Behind each column of eight cells in a home battery, a stop must keep the cells and their liner 15 mm off the cabinet's back sheet, so that cooling air can rise there by itself. Taken from the middle of the column, the cells are 173.9 mm wide and 71.7 mm thick, lie 76.4 mm apart in height and fill a stack of 611.7 mm, while air slots in the back sheet begin 42 mm to either side of the centreline and must stay open. If the cabinet is tipped right back on a stair, the eight cells of 5.36 kg lean on the stop with 421 N; a battery has two columns, which makes 4,000 stops a year.

A channel does the whole job: its web faces the cells, and its two flanges bridge the 15 mm to the back sheet, where they are welded. The load of 421 N is small and spread over the column, so 1.5 mm DC01 is enough. The channel is laser cut, folded twice and powder coated with the body.

The web is 70 mm wide. It backs the middle of every cell and ends 7 mm before the slots on either side, so air enters freely and has a clear path up both sides of the rib.

At 581.7 mm the rib stops 15 mm short of the stack at each end. The top and bottom cells still bear on it over 59 mm of their 71.7 mm. It needs no holes, and both columns take the same piece.

CAD program (CadQuery, mm):

```python
"""Back rib."""

import cadquery as cq

SHEET = 1.5
CELL_T = 71.7
ROWS = 8
LINER = 0.5
PAD_FITTED = 2.1
PITCH = CELL_T + LINER + 2 * PAD_FITTED
STACK_H = ROWS * PITCH + LINER
RIB_W, RIB_H = 70, 15


def channel(width, height, t, length):
    outside = (
        cq.Workplane("XY")
        .box(width, height, length, centered=(True, False, True))
        .edges("|Z and <Y")
        .fillet(2 * t)
    )
    inside = (
        cq.Workplane("XY", origin=(0, t, 0))
        .box(width - 2 * t, height - t, length, centered=(True, False, True))
        .edges("|Z and <Y")
        .fillet(t)
    )
    return outside.cut(inside)


rib = channel(RIB_W, RIB_H, SHEET, 2 * (STACK_H / 2 - 15))

result = rib
```
